A walking robot's right ankle pitches ±45° on the shin and rolls ±25° on the foot. Design the link between the two axes; it also holds the roll servo.

From the pitch axis's middle: a 25 mm horn with its face 23.25 mm inboard, four M2.5 threads on a 14 mm circle; a 3 x 7 x 3 mm bearing starting 22.75 mm outboard; between them the shin, sweeping 28 mm round the axis.

The roll axis runs fore and aft, 59.5 mm below. Its servo, 24.7 x 45.2 x 35 mm, lies across: output face 17.2 mm forward, tail outboard, axis 10.1 mm from the inboard end. Behind it sits a post with an 8.07 mm collar, 2.8 mm long, and a 2 mm flange that enters the servo's back. That back also takes four 2 mm tapping screws, 8.3 and 32.7 mm outboard of the axis and 10.2 mm above and below it, and the lead's plug, 15.5 mm outboard and 5.6 mm above; the lead is tied to the link. A 25 mm horn goes on in front. The foot's cheeks are 22.75 mm in front and behind. Its base lies 28.5 mm below the roll axis out to 23 mm, then 34.9 mm.

Each servo stalls at 2.7 N m. Fifty a year.

The fork's base lies over the servo and a wall in front of it, so the pocket opens downward. Foot clearance decides how deep the holder may be: at 25° of roll its outer end dips toward the sole. The holder ends 15.35 mm below the roll axis, and its corner then passes the sole by about 0.7 mm. A 2.8 mm floor level with that end would clear too, but it would shut the servo out.

The post's flange must enter the servo's back, so the pocket is 37.2 mm long for a 35 mm case. The servo goes up first, then back onto the post, and four case screws hold it. The front wall has a 26 mm opening for the horn.

Above, two 4.5 mm cheeks, 45.5 mm apart, take the pitch horn and its bearing. Fork and holder are one ABS print, built on its back, so that the layers follow the fork's U and run round three sides of the pocket. The fork's base is hollow over the servo, and windows at the tail let heat out.

CAD program (FreeCAD, mm):

```python
"""Right ankle fork."""

import math
import FreeCAD as App
import Part
from FreeCAD import Vector

X, Y, Z = Vector(1, 0, 0), Vector(0, 1, 0), Vector(0, 0, 1)
ANKLE_L = 59.5
FIT = 0.2
LEAD_IN = 0.5
M2 = (2.4, 4.5)
M2_5 = (2.7, 5.2)
M2_5_FITTED = (2.55, M2_5[1])  # drilled in a jig: the horn screws' shanks carry the torque when the plastic under their heads has set
WALL, SKIN, SHELL = 2.4, 1.6, 1.2  # walls that seat something; plain walls of legs and frame; those of arms, trays and covers
BRACE, BRACE_R = 4, 1.5  # the crossed bars in a link's windows, and the corners between them
WINDOW_R = 3  # the corners of a plain window
ZIP_W, ZIP_T, ZIP_HEAD, ZIP_ROOM = 2.5, 1, (3.6, 4.7, 5), 5.4  # cable tie 2.5 x 100, and the room for its head
ZIP_BAR = (2.4, 4.6)
LEAD_D = 1.5  # a bus lead is flat: three cores of 22 AWG
BEND = 3.5
SERVO_L = 45.2
SERVO_W = 24.7
SERVO_H = 35
SERVO_NOSE = 10.1
SERVO_TAIL = SERVO_L - SERVO_NOSE
CASE_FACE = 17.2
CASE_BACK = CASE_FACE - SERVO_H
CASE_SCREWS = [(y, z) for z in (8.3, 32.7) for y in (-10.2, 10.2)]  # in the servo's back
CASE_GRIP = 1.4
HORN_D = 25
HORN_PCD = 14
HORN_GRIP = 2.6
HORN_EYE = 7.4
SOCKET_Z = 15.5
SOCKET_DEPTH = 11
PLUG_L = 8
SLOT_W = 22.4
SLOT_Z = (11.5, 27.5)
PLUG_TOP = CASE_BACK + SOCKET_DEPTH - PLUG_L
LANE_X = PLUG_TOP - BEND * LEAD_D  # the leads lie in the holders' slots
BEARING_D = 7
BEARING_W = 3
BEARING_LIP = 6.4
IDLER_SEAT = 8
IDLER_CHAMFER = 0.3
BEARING_SEAT = BEARING_D - 0.03  # the tightest stock reamer; the axle clamps the inner ring to the post, so the fit only locates the bearing
HOLDER_W = 30.7
HOLDER_BACK = -20.6
HOLDER_TAIL = 48
HOLDER_WALL = 2.8
FORK_IN, FORK_OUT, FORK_TOP, FORK_REACH, FORK_BASE, FORK_R = 45.5, 54.5, 21, 45.2, 4.5, 1
FORK_RIM, FORK_HUB, IDLER_HUB = 4, 14.5, 7.5  # the cheeks are hollowed on the inside, between this rim and these hubs
CHEEK_NOTCH = (12.5, 8)  # usual half width, and floor, of the notch that uncovers the servo's plug in the idler's cheek; here it is wider and open at the back
HORN_SEAT = 0.5  # the horn slides home in a groove of this depth
HORN_FACE = FORK_IN / 2 + HORN_SEAT
ROLL_NOSE, ROLL_FRONT = 22.7, 21
ROLL_VENT = ((-10, 14), (-9, 8))  # through both walls at the roll servo's tail


def span(size, centre=0):
    return centre - size / 2, centre + size / 2


def wider(ends, by):
    return ends[0] - by, ends[1] + by


def circle_of_four(diameter, start=45):
    return [(diameter / 2 * math.cos(a), diameter / 2 * math.sin(a)) for a in (math.radians(start + 90 * k) for k in range(4))]


def block(xs, ys, zs):
    """A cuboid between two values on each axis."""
    return Part.makeBox(*(abs(b - a) for a, b in (xs, ys, zs)), Vector(min(xs), min(ys), min(zs)))


def placed(frame, shapes):
    return [shape.transformed(frame.toMatrix()) for shape in shapes]


def carve(solid, tools):
    for tool in tools:
        solid = solid.cut(tool)
    return solid.removeSplitter()


def prism(points, depth, radius):
    """A polygon with round corners, extruded along Z."""
    corners = [Vector(u, v, 0) for u, v in points]
    solid = Part.Face(Part.makePolygon(corners + corners[:1])).extrude(Vector(0, 0, depth))
    return solid.makeFillet(radius, [e for e in solid.Edges if e.BoundBox.ZLength > depth / 2])


def yz_plane(x):
    return App.Placement(Vector(x, 0, 0), App.Rotation(Y, Z, X))


def window(area, depth, radius=WINDOW_R):
    """A pocket with round corners."""
    (left, right), (low, high) = area
    return prism([(left, low), (right, low), (right, high), (left, high)], depth, radius)


def braced_window(area, depth):
    """A window with two crossed bars."""
    (left, right), (low, high) = area
    u, v = (left + right) / 2, (low + high) / 2
    angle = math.atan2(high - low, right - left)
    du, dv = BRACE / 2 / math.sin(angle), BRACE / 2 / math.cos(angle)
    triangles = (
        [(left + du, low), (right - du, low), (u, v - dv)],
        [(right, low + dv), (right, high - dv), (u + du, v)],
        [(right - du, high), (left + du, high), (u, v + dv)],
        [(left, high - dv), (left, low + dv), (u - du, v)],
    )
    return [prism(points, depth, BRACE_R) for points in triangles]


def holes(points, way, d, depth, lead_in=0):
    tools = [Part.makeCylinder(d / 2, depth, Vector(*p), way) for p in points]
    if lead_in:
        tools += [Part.makeCone(d / 2 + lead_in, d / 2, lead_in, Vector(*p), way) for p in points]
    return tools


def screw_holes(seats, way, size, grip, counterbore):
    """Clearance holes from the heads' seats onward, and counterbores back from them."""
    return holes(seats, way, size[0], grip) + holes(seats, -way, size[1], counterbore)


def case_screw_holes():
    return screw_holes([(CASE_BACK - CASE_GRIP, y, z) for y, z in CASE_SCREWS], X, M2, CASE_GRIP, HOLDER_WALL)


def plug_slot():
    return block((HOLDER_BACK, CASE_BACK), span(SLOT_W), SLOT_Z)


ZIP_X = (LEAD_D / 2, LEAD_D / 2 + ZIP_BAR[0])


def zip_frame(origin, along, toward=X):
    """A cable tie's frame: origin amid the leads, Y along them, X toward the bar that they are tied to."""
    return App.Placement(origin, App.Rotation(toward, along, toward.cross(along)))


def zip_eye(solid, frame):
    """The bar lies in a wall between two slots, with room behind it for the tie's head."""
    across, along = span(ZIP_BAR[1] + 2 * (ZIP_T + 1)), span(ZIP_ROOM)
    slots, bar, head = placed(frame, [
        block((-ZIP_X[0] - ZIP_T, ZIP_X[1]), span(ZIP_W + 1), across),
        block(ZIP_X, along, span(ZIP_BAR[1])),
        block((ZIP_X[1], ZIP_X[1] + ZIP_HEAD[0] + FIT), along, across),
    ])
    return solid.cut(slots).fuse(bar).removeSplitter().cut(head)


def idler_seat():
    return holes([(CASE_BACK, 0, 0)], -X, IDLER_SEAT, HOLDER_WALL, IDLER_CHAMFER)


def cheek_holes():
    """A fork's seats: a groove and four screws for the horn, and the idler's bearing opposite."""
    tools = holes([(FORK_IN / 2, 0, 0)], X, HORN_D + 2 * FIT, HORN_SEAT)
    tools.append(block((FORK_IN / 2, HORN_FACE), span(HORN_D + 2 * FIT), (0, FORK_TOP)))
    tools += holes([(FORK_IN / 2, 0, 0)], X, HORN_EYE, FORK_BASE)
    tools += screw_holes([(HORN_FACE + HORN_GRIP, y, z) for y, z in circle_of_four(HORN_PCD)], -X, M2_5_FITTED, HORN_GRIP, HORN_GRIP)
    tools += holes([(-FORK_IN / 2, 0, 0)], -X, BEARING_SEAT, BEARING_W, IDLER_CHAMFER)
    tools += holes([(-FORK_IN / 2, 0, 0)], -X, BEARING_LIP, FORK_BASE)
    return tools


def fork(ys, notch):
    """A U that opens upward, with filleted corners and a lead-in at the cheeks' tips."""
    inside, outside, bottom = FORK_IN / 2, FORK_OUT / 2, FORK_BASE - FORK_REACH
    right = [(outside, -FORK_REACH), (outside, FORK_TOP), (inside + LEAD_IN, FORK_TOP), (inside, FORK_TOP - LEAD_IN), (inside, bottom)]
    points = [Vector(x, ys[0], z) for x, z in right + [(-x, z) for x, z in reversed(right)]]
    solid = Part.Face(Part.makePolygon(points + points[:1])).extrude(Vector(0, ys[1] - ys[0], 0))
    corners = [e for e in solid.Edges
               if abs(abs(e.CenterOfMass.x) - inside) < 0.01 and abs(e.CenterOfMass.z - bottom) < 0.01]
    solid = solid.makeFillet(FORK_R, corners)

    width, low, depth = wider(ys, -FORK_RIM), bottom + FORK_RIM, outside - SKIN
    horn_side = window((width, (low, -FORK_HUB)), depth, 2)

    high = CHEEK_NOTCH[1] - FORK_RIM
    hub = Part.makeCylinder(IDLER_HUB, depth)
    hub.rotate(Vector(0, 0, 0), Z, 90)
    idler_side = window((width, (low, high)), depth, 2).cut(hub)
    corners = [e for e in idler_side.Edges
               if e.CenterOfMass.y > high - 0.01 and abs(e.CenterOfMass.x) < IDLER_HUB]
    idler_side = idler_side.makeFillet(FORK_R, corners)

    tools = placed(yz_plane(0), [horn_side]) + placed(yz_plane(-depth), [idler_side])
    for start, top in ((inside, -FORK_HUB), (-outside, -IDLER_HUB - 1)):  # windows under the hubs
        tools += placed(yz_plane(start), braced_window((width, (low, top)), FORK_BASE))

    floor = CHEEK_NOTCH[1]
    opening = [(-outside, floor), (-inside - LEAD_IN, floor), (-inside, floor - LEAD_IN), (-inside, FORK_TOP), (-outside, FORK_TOP)]
    points = [Vector(x, notch[0], z) for x, z in opening]
    tools.append(Part.Face(Part.makePolygon(points + points[:1])).extrude(Vector(0, notch[1] - notch[0], 0)))
    return carve(solid, tools + cheek_holes())


def joint_frame(origin, horn, tail):
    return App.Placement(origin, App.Rotation(horn, tail.cross(horn), tail))


ROLL = joint_frame(Vector(0, 0, -ANKLE_L), -Y, -X)  # in the ankle fork
ROLL_LEAD = Vector(LANE_X, 4, SERVO_TAIL + FIT + WALL + ZIP_ROOM / 2)  # in the roll joint's frame
ROLL_ZIP = zip_frame(ROLL_LEAD, Z)


def make_right_ankle_fork():
    """Origin on the ankle's pitch axis. The roll servo goes in from below and back onto its idler post; it lies across, horn in front, tail outward."""
    below, room = (-HOLDER_W / 2, SERVO_W / 2 + FIT), (CASE_BACK, ROLL_FRONT - SKIN)
    seat, ceiling = wider((-SERVO_NOSE, SERVO_TAIL), FIT), ANKLE_L - FORK_REACH + FORK_BASE - WALL
    ankle = fork((-ROLL_FRONT, -HOLDER_BACK), (FORK_RIM - ROLL_FRONT, -HOLDER_BACK))
    holder = block((HOLDER_BACK, ROLL_FRONT), span(HOLDER_W), (-ROLL_NOSE, HOLDER_TAIL))
    ankle = ankle.fuse(placed(ROLL, [holder])[0]).removeSplitter()

    tools = [
        block(room, below, seat),
        block(room, (below[0], below[0] + LEAD_IN), wider(seat, LEAD_IN)),
    ]
    for zs in ((SHELL - ROLL_NOSE, seat[0] - SKIN), (seat[1] + SKIN, HOLDER_TAIL - SHELL)):
        tools.append(block(room, (below[0], HOLDER_W / 2 - SHELL), zs))
    tools += [
        block((HOLDER_BACK + SHELL, CASE_BACK), (below[0], HOLDER_W / 2 - SHELL), (SHELL - ROLL_NOSE, seat[0] - SKIN)),
        block(wider(room, -WALL), (0, ceiling), (seat[0] + WALL, FORK_IN / 2 - FORK_RIM)),  # the fork's base is hollow over the servo
        block((CASE_FACE, ROLL_FRONT), (below[0], 0), span(HORN_D + 2 * FIT)),  # the spline's way up
    ]
    tools += holes([(ROLL_FRONT, 0, 0)], -X, HORN_D + 1, SKIN)
    tools += case_screw_holes()
    tools += idler_seat()
    tools.append(plug_slot())
    tools.append(block((HOLDER_BACK, LANE_X + ZIP_X[0]), span(ZIP_BAR[1], ROLL_LEAD.y), (SOCKET_Z, HOLDER_TAIL)))
    ankle = carve(ankle, placed(ROLL, tools))
    ankle = zip_eye(ankle, ROLL * ROLL_ZIP)

    vent = window(ROLL_VENT, HOLDER_TAIL - SERVO_TAIL)
    vent.translate(Vector(0, 0, SERVO_TAIL))
    return carve(ankle, placed(ROLL, [vent]))


result = make_right_ankle_fork()
Part.show(result)
```
